This upright shaft takes the drive of a small mist robot from its reducer down to the wheels, through the neck of a swivelling carrier. Heights are from the floor, in mm.
- Lower end: nylon pinion, 5.05 across the tooth roots, z 19.4 to 23.4.
- Upper end: nylon gear, hub from z 34.7 to 39.1, pressed on last, from above.
- Bearings: plain acetal, in the carrier from z 23.6 to 25.2 and in the reducer cover from z 39.6 to 44.3; their bores follow the shaft.
- The neck between, up to z 34.5, has a bore of 3.17 at its narrowest, which the shaft must not touch.
- Both gears need a fixed height.
- 54 mN m at stall, 235 rpm; damp air.
- 50,000 a year.

Both gears must stop at a set height, and one of them goes on after the shaft is through the neck. That calls for a shaft thick in the middle and thin at both ends.

The middle is 3 mm across from z 23.4 to 34.7, free of the neck's bore, and runs in the carrier. Its two shoulders are the stops. The ends are 2 mm, which leaves the pinion 1.5 mm of nylon between bore and tooth roots. The upper end goes on to z 43.8 and runs in the cover.

At stall the thin part sees 16 x 54 / (π x 2³) = 34 MPa in shear, little for steel. I use stainless 304, since plating would wear off in the bearings and the air is damp. The shaft is turned from bar, 24.4 mm long, with 0.2 mm chamfers to start the gears. The gear seats are knurled afterwards; the parts that run in the bearings stay smooth.

The part in build123d (millimetres):

```python
"""Spindle."""

from build123d import *

SHAFT_D = 2
SHAFT_LEAD = 0.2
SPINDLE_D = 3
PINION_L = 4
SPINDLE_FOOT = 19.4
SPINDLE_TOP = 43.8
SPINDLE_GEAR_Z = 34.7


def shaft_profile(start, steps):
    """Half the section of a stepped shaft with chamfered ends. steps: each diameter, and the place where it ends."""
    starts = [start, *(end for _, end in steps)]
    side = [(d / 2, z) for (d, end), begin in zip(steps, starts) for z in (begin, end)]
    (first, _), (last, end) = side[0], side[-1]
    return [(0, start), (first - SHAFT_LEAD, start), (first, start + SHAFT_LEAD), *side[1:-1], (last, end - SHAFT_LEAD), (last - SHAFT_LEAD, end), (0, end)]


def shaft(start, steps):
    with BuildPart() as rod:
        with BuildSketch(Plane.XZ):
            Polygon(*shaft_profile(start, steps), align=None)
        revolve()
    return rod.part


SPINDLE_STEPS = (SPINDLE_FOOT, ((SHAFT_D, SPINDLE_FOOT + PINION_L), (SPINDLE_D, SPINDLE_GEAR_Z), (SHAFT_D, SPINDLE_TOP)))  # each gear stops at a shoulder

result = shaft(*SPINDLE_STEPS)
```
